Under the front door of a vending kiosk a step carries the door's lower hinge pin. Datum: front left corner of the base plate's top face.
1. The base plate offers a strip 835 mm wide and 60 mm deep. Behind it rises a steel rail, from 7 to 47 mm up.
2. The pin stands 16 mm from the left and 33 mm from the front. Its shank is 8 mm thick and 3 mm long, under a shoulder of 20 mm that must sit 30 mm up. It is welded on.
3. The door's underside passes 40 mm up.
4. The pin brings 390 N of door weight, 100 N of a hand's push and 140 N sideways, 15 mm above its seat.
5. A 2 mm plate closes each end.
6. Shoes and mops strike it. 300 a year.

Standard 60 x 30 x 3 mm tube fills this place exactly: 60 mm reaches from the plate's front edge to the rail, and 30 mm puts the pin's shoulder at its height. So the piece is sawn from stock and drilled once, with no bending. S235 welds to base plate, rail and pin alike.

It is 831 mm long, which leaves 2 mm at each end for the closing plates. The only hole is 8.2 mm in the top wall, 14 mm from the left end and 3 mm behind the tube's middle line. The 3 mm wall is as deep as the pin's shank.

Door and hand press with 490 N. On a 40 mm wide strip of the top wall, clamped over its 54 mm span, that is 490 x 54 / 8 = 3.3 N m, or 55 MPa. The sideways pull adds up to 2.1 N m, or 35 MPa, so the wall needs no backing. The closed section also stands up to kicks. It is coated together with the frame.

The model, in OpenSCAD:

```openscad
/*
Lip. The origin lies on the tube's middle line, 440 mm right of the brief's datum,
30 mm behind it and 15 mm above it; x runs right, y back, z up.
*/

$fn = 96;

eps = 0.01;

JAMB_Y = [45, 111];
LIP_Y = -15;
LIP_X = [-438, 393];
LIP_H = 30;
DOOR_X = -36;
HINGE_X = -388;
HINGE_Y = 18;
WALL = 3;

PIVOT = [DOOR_X + HINGE_X, HINGE_Y];

module drill_down(d, depth, point) {
    translate(point - [0, 0, depth + eps])
        cylinder(d = d, h = depth + 2 * eps);
}

module rounded_rectangle(w, h, r) {
    offset(r = r)
        square([w - 2 * r, h - 2 * r], center = true);
}

module box_tube(w, h, wall, length) {
    rotate([90, 0, 90])
        linear_extrude(height = length, center = true)
            difference() {
                rounded_rectangle(w, h, 2 * wall);
                rounded_rectangle(w - 2 * wall, h - 2 * wall, wall);
            }
}

module lip() {
    difference() {
        translate([(LIP_X[0] + LIP_X[1]) / 2, 0, 0])
            box_tube(JAMB_Y[0] - LIP_Y, LIP_H, WALL, LIP_X[1] - LIP_X[0]);
        drill_down(8.2, WALL, [PIVOT[0], PIVOT[1] - (JAMB_Y[0] + LIP_Y) / 2, LIP_H / 2]);
    }
}

lip();
```
